- Backbone inside a microphone's tubular body: joins the connector below to the cap above and carries the electronics.
- Datum: top of the connector's flange, on the tube's axis. Two M2.5 screws come up, 13 mm left and right.
- Cap: bore 36.2 mm, floor at 93.5 mm. Three radial M2 screws at 91.5 mm, 120 degrees apart, the first at the rear.
- Main board, in front: 28 × 50 mm, centred at 52 mm; M2 screws on 21 × 40 mm.
- Switch board, lying flat: underside at 81.3 mm, M2 screws 21 mm apart.
- Transformer, at the rear: 15 wide, 12 deep, 18 mm tall, centred at 17.3 mm. Its strap has M2 screws 23 mm apart.
- Body tube: 37 mm bore, top end at 88.2 mm, with a notch on the right 5.2 mm wide and 1.2 mm deep. The tube must not turn. It slides on from below, and a nut plate inside it on the left, 5 mm wide, reaches in to 16.3 mm from the axis; in place it stands at 51 to 69 mm.
- Leads run from the boards up through the cap.
- Pull between cap and connector: up to 330 N. 2,000 a year.

One zinc die casting replaces a ring, two rails, board lugs and a transformer shelf that would otherwise be joined and aligned.

Two rails, 2.5 × 5 mm, carry 165 N each. The foot screws sit 1.75 mm off the rails' centre, so bending adds to the pull: 13 + 55 = about 70 MPa, well below zinc's yield. The top ring is 36 mm outside and 4.4 mm high, with a 26 mm bore for the leads.

The die parts on the plane through both rails, with 1 degree of draft each way. The ring's bore has 2 degrees for a core drawn from the top. The feet stay flat without draft, because they seat the connector and locate the jig that drills the cap holes.

A 2 mm web backs the transformer, and bars above and below it leave 0.4 mm of play. A key, 4.8 mm wide and 1 mm high, enters the tube's notch and stops it turning. Screw holes are drilled and tapped after casting.

CAD program (CadQuery, mm):

```python
"""Chassis."""

import math

import cadquery as cq

BARREL_Z = 4.6
CAP_Z = BARREL_Z + 117
CAP_SCREW_Z = 4.5
CAP_DEPTH = 6.5
CAP_SEAT = 1.2
CAP_SCREW_ANGLES = (0, 120, 240)
NOTCH_W = 5.2
BARREL_L = 30
BARREL_SCREWS = 26
SWITCH_DROP = 1.8
SWITCH_BOX = (7, 4.6, 5.5)
CHASSIS_Z = BARREL_Z + BARREL_L
CHASSIS_H = CAP_Z + CAP_DEPTH - CHASSIS_Z
CHASSIS_D, CHASSIS_BORE, CHASSIS_RING, DRAFT = 36, 26, 4.4, 1
RAIL_OUT, RAIL_IN, RAIL_DEPTH, WEB_T = 16, 13.5, 5, 2
LUG_IN, LUG_H, FOOT_IN, FOOT_H = 8.5, 5, 10.5, 7.9
KEY_OUT, KEY_H, KEY_PLAY = 19.5, 1, 0.4
BOARD_T, BOARD_SCREWS, TAP_DEPTH = 1.6, 21, 5
LEDGE_Z = CAP_Z - SWITCH_DROP - SWITCH_BOX[1] / 2 - BOARD_T - CHASSIS_Z
AMP_Z = 52
AMP_SCREWS = 40
CAN, CAN_PLAY, BAR_H = (15, 12, 18), 0.4, 2
CAN_Z = FOOT_H + CAN_PLAY + CAN[2] / 2
STRAP_SCREWS = 23
CORNER = 1
KEY_Z = CAP_Z + CAP_SEAT - KEY_H / 2 - CHASSIS_Z


def grid_of(w, l):
    return [(x, y) for x in (-w / 2, w / 2) for y in (-l / 2, l / 2)]


over_can = 2 * CAN_Z - FOOT_H

# ring, its underside drafted both ways from the parting plane
ring_z = CHASSIS_H - CHASSIS_RING
rise = CHASSIS_D * math.tan(math.radians(DRAFT))
ring = (
    cq.Workplane("XY", origin=(0, 0, ring_z))
    .circle(CHASSIS_D / 2)
    .extrude(CHASSIS_RING)
    .intersect(
        cq.Workplane("YZ")
        .polyline([
            (0, ring_z),
            (CHASSIS_D, ring_z + rise),
            (CHASSIS_D, CHASSIS_H + 1),
            (-CHASSIS_D, CHASSIS_H + 1),
            (-CHASSIS_D, ring_z + rise),
        ])
        .close()
        .extrude(CHASSIS_D, both=True)
    )
    .copyWorkplane(cq.Workplane("XY", origin=(0, 0, CHASSIS_H)))
    .circle(CHASSIS_BORE / 2)
    .cutBlind(-CHASSIS_RING, taper=2 * DRAFT)
)

# rail with its foot and lugs, rounded where they meet
lugs = (
    cq.Sketch()
    .polygon([
        (RAIL_OUT, -1),
        (RAIL_OUT, LEDGE_Z),
        (LUG_IN, LEDGE_Z),
        (LUG_IN, AMP_Z + (AMP_SCREWS - LUG_H) / 2),
        (RAIL_IN, AMP_Z + (AMP_SCREWS - LUG_H) / 2),
        (RAIL_IN, AMP_Z - (AMP_SCREWS - LUG_H) / 2),
        (LUG_IN, AMP_Z - (AMP_SCREWS - LUG_H) / 2),
        (LUG_IN, over_can),
        (RAIL_IN, over_can),
        (RAIL_IN, CAN_Z + LUG_H / 2),
        (LUG_IN, CAN_Z + LUG_H / 2),
        (LUG_IN, CAN_Z - LUG_H / 2),
        (RAIL_IN, CAN_Z - LUG_H / 2),
        (RAIL_IN, FOOT_H),
        (FOOT_IN, FOOT_H),
        (FOOT_IN, -1),
        (RAIL_OUT, -1),
    ])
    .vertices(cq.selectors.BoxSelector((RAIL_IN - 0.1, 0, -1), (RAIL_IN + 0.1, LEDGE_Z, 1)))
    .fillet(CORNER)
)
rail = cq.Workplane("XZ").placeSketch(lugs).extrude(RAIL_DEPTH / 2, both=True, taper=DRAFT)

# top of the rail, from inside the ledge up into the ring
top_z0, top_z1 = LEDGE_Z - LUG_H, CHASSIS_H - 1
rail = rail.union(
    cq.Workplane("XZ")
    .center((RAIL_IN + RAIL_OUT) / 2, (top_z0 + top_z1) / 2)
    .rect(RAIL_OUT - RAIL_IN, top_z1 - top_z0)
    .extrude(RAIL_DEPTH / 2, both=True, taper=DRAFT)
)

# bars under and over the transformer
bars = (
    cq.Workplane("XZ")
    .pushPoints([(0, FOOT_H - BAR_H / 2), (0, over_can + BAR_H / 2)])
    .rect(2 * (FOOT_IN + CORNER), BAR_H)
    .extrude(RAIL_DEPTH / 2, both=True, taper=DRAFT)
)

# flat feet seat the barrel and the drill jig; they shrink away from the die and need no draft
below = cq.Workplane("XY", origin=(0, 0, -5)).rect(2 * CHASSIS_D, 2 * CHASSIS_D).extrude(5)
p = ring.union(rail).union(rail.mirror("YZ")).union(bars).cut(below)

# key for the sleeve
key_w = KEY_OUT - RAIL_OUT + 1
p = p.union(
    cq.Workplane("XZ")
    .center(KEY_OUT - key_w / 2, KEY_Z)
    .rect(key_w, KEY_H)
    .extrude((NOTCH_W - KEY_PLAY) / 2, both=True, taper=DRAFT)
)

# upright web that backs the transformer
p = p.union(
    cq.Workplane("XZ")
    .center(0, CAN_Z)
    .rect(RAIL_IN + RAIL_OUT, CAN[2] + BAR_H)
    .extrude(WEB_T / 2, both=True, taper=DRAFT)
)

# cap screws
cap_hole = (
    cq.Workplane("XZ", origin=(0, -CHASSIS_D / 2 - 0.5, CAP_Z + CAP_SCREW_Z - CHASSIS_Z))
    .circle(2 / 2)
    .extrude(-6.5)
)
for a in CAP_SCREW_ANGLES:
    p = p.cut(cap_hole.rotate((0, 0, 0), (0, 0, 1), a))

# ledge screws
p = p.cut(
    cq.Workplane("XY", origin=(0, 0, LEDGE_Z + 0.5))
    .pushPoints([(s * BOARD_SCREWS / 2, 0) for s in (-1, 1)])
    .circle(2 / 2)
    .extrude(-TAP_DEPTH - 0.5)
)

# amp and strap screws, through the lugs
p = p.cut(
    cq.Workplane("XZ")
    .pushPoints(
        [(x, AMP_Z + z) for x, z in grid_of(BOARD_SCREWS, AMP_SCREWS)]
        + [(s * STRAP_SCREWS / 2, CAN_Z) for s in (-1, 1)]
    )
    .circle(2 / 2)
    .extrude(RAIL_DEPTH, both=True)
)

# foot screws
p = p.cut(
    cq.Workplane("XY", origin=(0, 0, -0.5))
    .pushPoints([(s * BARREL_SCREWS / 2, 0) for s in (-1, 1)])
    .circle(2.5 / 2)
    .extrude(TAP_DEPTH + 1 + 0.5)
)

result = p
```
